A toothed belt pulls a plate shuttle with up to 44 N, and this part keeps its teeth down in a grooved ledge on the shuttle's carriage. The ledge lies in a pocket 20 mm long, open to the left and rear, with a 4.5 mm radius in its one inner corner. From the pocket's front wall, a step runs from 0 to 4 mm and the 6 mm wide belt from 11 to 17 mm, its back level with the step. Two M3 threads are 7 mm from the wall, 4.5 and 14.5 mm from the left end. Fixed posts pass 20 mm from the wall, and a carrier lies 10.2 mm above the step. The belt must be releasable for service. Indoor use at 5 to 40 °C; 400 a year.

The grooves take the pull, so the clamp only has to stop the belt from climbing out. A flat plate does that: 19.5 x 18 mm, laser-cut from 3.04 mm stainless sheet and tumbled, with no bends.

It works as a short lever. The front edge rests on the step, the rear part on the belt, and two M3 screws pull down between them. With the step's contact centred 4.75 mm in front of the screws and the belt 7 mm behind, 4.75 / 11.75 = 40% of the screw force reaches the belt. Since step and belt are level, the plate lies flat.

Its length covers nearly ten teeth, about 44 / 10 = 4.4 N each. There is 0.5 mm of room to the pocket's front and right walls, and the 4 mm corners keep that gap round the pocket's radius. The rear edge stays 1.5 mm clear of the posts. The holes are 3.4 mm.

CAD program (CadQuery, mm):

```python
"""Belt clamp, drawn where it sits in the robot: the pocket's left end is at x = 81, its front wall at y = 212 and the top of its step at z = 55.79."""

from math import pi
import cadquery as cq

FOOT_H, CHASSIS_T = 10, 6.35
FLOOR = FOOT_H + CHASSIS_T
MOUNT_H = 32.7
BELT_PITCH = 2
BELT_T = 0.63
TEETH = 20
BIG_TEETH = 40
X_RUNNER = 116
X_CARRIAGE_L = 70
CLAMP_L = 20
CLAMP_T = 3.04
CLAMP_Y = (212, 230.5)
X_AXIS_Z = FLOOR + MOUNT_H
X_ENDS = (X_RUNNER - X_CARRIAGE_L / 2, X_RUNNER + X_CARRIAGE_L / 2)
PULLEY_R = {teeth: round(teeth * BELT_PITCH / (2 * pi) - 0.254, 2) for teeth in (TEETH, BIG_TEETH)}
LEDGE_Z = X_AXIS_Z + PULLEY_R[TEETH]
CLEAR = {2: 2.4, 3: 3.4, 4: 4.5}

CLAMP_HOLES = [(X_ENDS[0] + x, 219) for x in (4.5, 14.5)]

clamp = (
    cq.Workplane("XY", origin=(X_ENDS[0], CLAMP_Y[0] + 0.5, LEDGE_Z + BELT_T))
    .box(CLAMP_L - 0.5, CLAMP_Y[1] - CLAMP_Y[0] - 0.5, CLAMP_T, centered=False)
    .edges("|Z")
    .fillet(4)
    .faces(">Z")
    .workplane(origin=(0, 0, 0))
    .pushPoints(CLAMP_HOLES)
    .hole(CLEAR[3])
)

result = clamp
```
